Please design the rim for the driven wheels of a small indoor robot; 6,000 a year.

Measure outward from the gearmotor's mounting face. A 2 mm wall covers that face. The plastic shaft, 5.4 mm across with two flats 3.7 apart, ends at 9 mm. Two screw heads on the wall reach 4.4 mm, centred 22.3 mm from the axle. The tyre is rubber, 15 mm wide, with its middle at 13.5 mm. Its bore is 52.3 mm when slack, and it wants a little over 2 % of stretch and something to stop it walking sideways.

The tyre may carry 28 N when somebody leans on the robot, and the motor stalls at 0.07 N m. The wheel goes on and comes off by hand, with no screw, and must not rattle. The outer face is in full view.

At 6,000 a year a small two-part mould pays, and ABS suits it. A 53.5 mm seat gives the tyre its stretch. A bead 5 mm wide and 0.3 high round the middle bites into the rubber, and the mould parts there, so both sides draft away from it by 1.5 degrees. The gate hides under the tyre.

The barrel starts at 6 mm, 1.6 clear of the screw heads. The hub reaches further in, to 2.8 mm, which is 0.8 off the wall and puts 6.2 mm of socket on the shaft. The socket has 0.05 mm of play, and two small ribs on each flat are crushed by 0.1 mm, which takes out the rattle without a screw.

The face is a dished web 2 mm thick. Eight 8 mm holes lighten it. Short tubes round them and 1.2 mm ribs behind carry the load from hub to barrel. The hub is cored beyond the shaft to avoid a thick lump.

The part in build123d (millimetres):

```python
"""Wheel rim. Axis z, the dished face up; z = 0 is the middle of its width, 13.5 mm out from the gearmotor's mounting face."""

import math
from build123d import *

WHEEL_W = 15
TRACK = 118
RIM_D, RIM_WALL, RIM_LIP = 53.5, 2, 2.5
BEAD_W, BEAD_H = 5, 0.3  # bites into the stretched tyre
DISH_R, DISH_DEPTH, CROWN_R, CROWN_DEPTH, DIMPLE = 19.5, 4.5, 7.5, 2.6, (3, 0.3)
SPOKE_HOLES, SPOKE_HOLE_D, SPOKE_CIRCLE, SPOKE_DEPTH, RIB = 8, 8, 30, 8.5, 1.2
HUB_D, HUB_OUT, HUB_PLAY = 8.4, 3.2, 0.05
CRUSH_RIB, CRUSH_PITCH, CRUSH = 0.6, 2, 0.1  # two on each flat of the socket, crushed by the shaft
DRAFT = 1
SHEET = 2
BOX_W = 95
SHAFT_D, SHAFT_FLATS, SHAFT_OUT = 5.4, 3.7, 9
WALL_X = BOX_W / 2 - SHEET
UP = (Align.CENTER, Align.CENTER, Align.MIN)
DOWN = (Align.CENTER, Align.CENTER, Align.MAX)


def lean(height):
    """What a drafted face gains over this height."""
    return height * math.tan(math.radians(DRAFT))


r, top = RIM_D / 2, WHEEL_W / 2
dish, crown, hub_end = top - DISH_DEPTH, top - CROWN_DEPTH, -top - HUB_OUT
web, tube_end = dish - RIM_WALL, top - SPOKE_DEPTH
shaft_end = WALL_X + SHAFT_OUT - TRACK / 2
barrel_root, hub_root = (r - RIM_WALL - lean(top), web + 1.8), (HUB_D / 2 + lean(crown - hub_end), crown - RIM_WALL)
with BuildPart() as rim:
    with BuildSketch(Plane.XZ) as section:
        with BuildLine():
            Polyline((r - RIM_LIP, top), (r - lean(top), top), (r, BEAD_W / 2))
            ThreePointArc((r, BEAD_W / 2), (r + BEAD_H, 0), (r, -BEAD_W / 2))
            Polyline((r, -BEAD_W / 2), (r - lean(top), -top),
                     (r - RIM_WALL, -top), barrel_root, (DISH_R, web), (CROWN_R, crown - RIM_WALL), hub_root,
                     (HUB_D / 2, hub_end), (0, hub_end), (0, crown), (CROWN_R, crown), (DISH_R, dish))
            RadiusArc((DISH_R, dish), (r - RIM_LIP, top), -5.5)
        make_face()
        for corner, radius in ((barrel_root, 0.6), (hub_root, 0.5), ((CROWN_R, crown), 30), ((DISH_R, dish), 3), ((r - RIM_LIP, top), 0.6)):
            fillet(section.vertices().sort_by_distance(corner)[0], radius)
    revolve(axis=Axis.Z)
    with Locations((0, 0, crown)):
        Cone(DIMPLE[0] / 2 - DIMPLE[1], DIMPLE[0] / 2, DIMPLE[1], align=DOWN, mode=Mode.SUBTRACT)
    for start, end, root in ((HUB_D / 2 - 0.5, SPOKE_CIRCLE / 2, crown - 1), (SPOKE_CIRCLE / 2, r - 0.5, dish - 0.2)):  # ribs from the hub to the tubes, and on to the barrel
        with BuildSketch(Plane.YZ.offset(start)):
            Trapezoid(RIB - 0.1, root - tube_end - 0.5, 90 + DRAFT, align=(Align.CENTER, Align.MIN))
        rib = extrude(amount=end - start, mode=Mode.PRIVATE)
        with PolarLocations(0, SPOKE_HOLES), Locations((0, 0, tube_end + 0.5)):
            add(rib)
    with Locations((0, 0, tube_end)), PolarLocations(SPOKE_CIRCLE / 2, SPOKE_HOLES):
        Cone(SPOKE_HOLE_D / 2 + RIB - 0.1, SPOKE_HOLE_D / 2 + RIB - 0.1 + lean(dish - tube_end), dish - tube_end - 0.1, align=UP)
        Cone(SPOKE_HOLE_D / 2 - lean(crown - tube_end), SPOKE_HOLE_D / 2, crown - tube_end, align=UP, mode=Mode.SUBTRACT)
    with BuildSketch(Plane.XY.offset(hub_end)):  # socket for the TT gearmotor's 5.4 x 3.7 shaft
        Circle((SHAFT_D + HUB_PLAY) / 2)
        Rectangle(2 * SHAFT_D, SHAFT_FLATS + HUB_PLAY, mode=Mode.INTERSECT)
    extrude(amount=shaft_end - hub_end, mode=Mode.SUBTRACT)
    chamfer(rim.faces().sort_by(Axis.Z)[0].inner_wires()[0].edges(), 0.5)
    with Locations((0, 0, hub_end + 1)), GridLocations(CRUSH_PITCH, SHAFT_FLATS + CRUSH_RIB - 2 * CRUSH, 2, 2):
        Cone(CRUSH_RIB / 6, CRUSH_RIB / 2, 1, align=UP)
        with Locations((0, 0, 1)):
            Cylinder(CRUSH_RIB / 2, shaft_end - hub_end - 2, align=UP)
    with Locations((0, 0, shaft_end)):
        Cone(1.6, 1.6 - lean(crown - shaft_end), crown - RIM_WALL - shaft_end, align=UP, mode=Mode.SUBTRACT)

result = rim.part
```
